A self-driving shop display has a sprung drive wheel on each side. This part carries one wheel motor and swings with it. Positions are millimetres rearward / upward from the pivot axis.
- Pivot: 10 mm pin, two flanged bushes (12 outside, 10 long, flange 1.5) between cheeks 29.2 apart.
- Motor shaft: 17 mm, with level flats 14 apart, at 88 / 48.5. A cap 25.4 wide and 46 long holds it from above by two M6 screws, 30 apart, with a 1 mm clamping gap.
- Spring: 22 outside, 150 N, lower end at 41 / -1.
- Stops: rubber pads round an upright 8 mm screw at 130, faces at +33 and -4, met flat at 6.5° up and down.
- Motor brake: its face is 13.2 outboard of the part's mid-plane.
- Load: up to 700 N at the tyre, 55 outboard of that plane; 12 N m motor torque.
- Indoors, on mopped floors. 400 a year.

The tyre pushes 55 mm to one side, so the arm is twisted as well as bent: 700 N × 55 mm = 38.5 N m. I cut it from 25.4 mm steel plate, which with both bush flanges fills the clevis but for 0.8 mm and clears the brake by 0.5 mm. The outline is plasma-cut; bush seat, clamp, spring seat and guide hole are milled. Rolled plate can come about 1 mm over its size, which would jam in the clevis, so whatever is over 25.4 mm is milled off too, evenly from both sides.

The weakest place is under the spring pocket, where 10 mm remain. The twist gives about 60 MPa there, against some 130 MPa shear yield.

A notch 17.2 mm wide takes the shaft on its flat, so the motor's torque goes into steel and not into friction. The M6 threads are 12 mm deep.

The tail is a wedge, each face sloped 6.5°, so it lands flat on its pad at both ends of travel. Its 15 mm hole leaves room round the 8 mm screw as the tail swings. Zinc plating guards against mop water; the bush seat is plugged.

The part in FreeCAD (millimetres):

```python
"""Swing arm."""

import math
import FreeCAD as App
import Part
from FreeCAD import Vector

SIDES = (1, -1)
CHASSIS_Z = 70
TYRE_D = 165
AXLE_Z = TYRE_D / 2
SHAFT_D = 17
SHAFT_FLATS = 14
ARM_W = 25.4
ARM_SWING = 6.5
PIVOT_Y = -88
PIVOT_Z = 34
EYE_R = 11
AXLE_RISE = AXLE_Z - PIVOT_Z
ARM_TOP, ARM_NECK, ARM_HEEL, TAIL_END, ARM_FILLET = 1, 26, 60, 14, 5
CLAMP_GAP = 1
CLAMP_PITCH = 30
CLAMP_L = 46
CLAMP_THREAD = 12
CLAMP_FACE, NOTCH_W = AXLE_RISE - CLAMP_GAP / 2, SHAFT_D + 0.2
BUSH_D = 12
SPRING_Y = -47
SPRING_POCKET = (23, 2)
GUIDE_Y = 42
GUIDE = (8, 45)
GUIDE_HOLE, GUIDE_HOLE_Y = 15, GUIDE_Y + 1  # in the middle of the tail's arc
GUIDE_WASHER, STOP_PAD = (24, 8.4, 2), (24, 7.6, 3)  # outside, bore, thickness; the pad grips the bolt, and keeps the washer on its head
GUIDE_Z = CHASSIS_Z - GUIDE[1]
BUMP_Z, DROOP_Z = CHASSIS_Z - STOP_PAD[2], GUIDE_Z + GUIDE_WASHER[2] + STOP_PAD[2]


def tan(degrees):
    return math.tan(math.radians(degrees))


def grid(dx, dy, middle=(0, 0), turn=0):
    """The corners of a rectangle of holes; with dy = 0, a pair."""
    rotation = App.Rotation(Vector(0, 0, 1), turn)
    offsets = [rotation.multVec(Vector(sx * dx / 2, sy * dy / 2, 0)) for sy in (SIDES if dy else (0,)) for sx in SIDES]
    return [(middle[0] + v.x, middle[1] + v.y) for v in offsets]


def on_tail(y, stop_z, swing):
    """A point, y behind the pivot, of the face that lies flat on a stop at that swing."""
    return y, (stop_z - PIVOT_Z) / math.cos(math.radians(swing)) - y * tan(swing)


def arm_outline():
    """The swing arm from the side, about its pivot: spring seat, clamp for the motor's shaft, and a wedge of a tail between the stops.

    Returns the face, and the corners to round."""
    front, rear, end = -PIVOT_Y - CLAMP_L / 2, -PIVOT_Y + CLAMP_L / 2, GUIDE_Y - PIVOT_Y + TAIL_END
    below, above = ([on_tail(y, z, swing) for y in (rear, end)] for z, swing in ((DROOP_Z, -ARM_SWING), (BUMP_Z, ARM_SWING)))
    points = [(0, -EYE_R), (ARM_HEEL, -EYE_R), *below, *reversed(above), (rear, CLAMP_FACE), (front, CLAMP_FACE), (front, ARM_TOP), (ARM_NECK, ARM_TOP), (EYE_R / 2, EYE_R), (0, EYE_R)]
    line = Part.makePolygon([Vector(0, y, z) for y, z in points])
    eye = Part.Arc(Vector(0, 0, EYE_R), Vector(0, -EYE_R, 0), Vector(0, 0, -EYE_R)).toShape()
    rounded = [(ARM_HEEL, -EYE_R), below[0], above[0], (front, ARM_TOP), (ARM_NECK, ARM_TOP), (EYE_R / 2, EYE_R)]
    return Part.Face(Part.Wire(line.Edges + [eye])), [Vector(0, y, z) for y, z in rounded]


outline, rounded = arm_outline()
arm = outline.translated(Vector(-ARM_W / 2, 0, 0)).extrude(Vector(ARM_W, 0, 0))
arm = arm.makeFillet(ARM_FILLET, [e for e in arm.Edges if any(e.CenterOfMass.distanceToPoint(p) < 0.01 for p in rounded)])

down = Vector(0, 0, -1)
cuts = [Part.makeCylinder(BUSH_D / 2, ARM_W, Vector(-ARM_W / 2, 0, 0), Vector(1, 0, 0))]
for side in SIDES:
    cuts.append(Part.makeCone(BUSH_D / 2 + 0.4, BUSH_D / 2, 0.4, Vector(side * ARM_W / 2, 0, 0), Vector(-side, 0, 0)))
# takes the flats of the motor shaft
cuts.append(Part.makeBox(ARM_W, NOTCH_W, SHAFT_FLATS, Vector(-ARM_W / 2, -PIVOT_Y - NOTCH_W / 2, AXLE_RISE - SHAFT_FLATS / 2)))
for x, y in grid(CLAMP_PITCH, 0, (0, -PIVOT_Y), 90):
    cuts.append(Part.makeCylinder(3, CLAMP_THREAD, Vector(x, y, CLAMP_FACE), down))
    cuts.append(Part.makeCylinder(2.5, CLAMP_THREAD + 4, Vector(x, y, CLAMP_FACE), down))
cuts.append(Part.makeCylinder(SPRING_POCKET[0] / 2, SPRING_POCKET[1], Vector(0, SPRING_Y - PIVOT_Y, ARM_TOP), down))
cuts.append(Part.makeCylinder(GUIDE_HOLE / 2, CLAMP_FACE, Vector(0, GUIDE_HOLE_Y - PIVOT_Y, CLAMP_FACE), down))
for tool in cuts:
    arm = arm.cut(tool)

result = arm.removeSplitter()
Part.show(result)
```
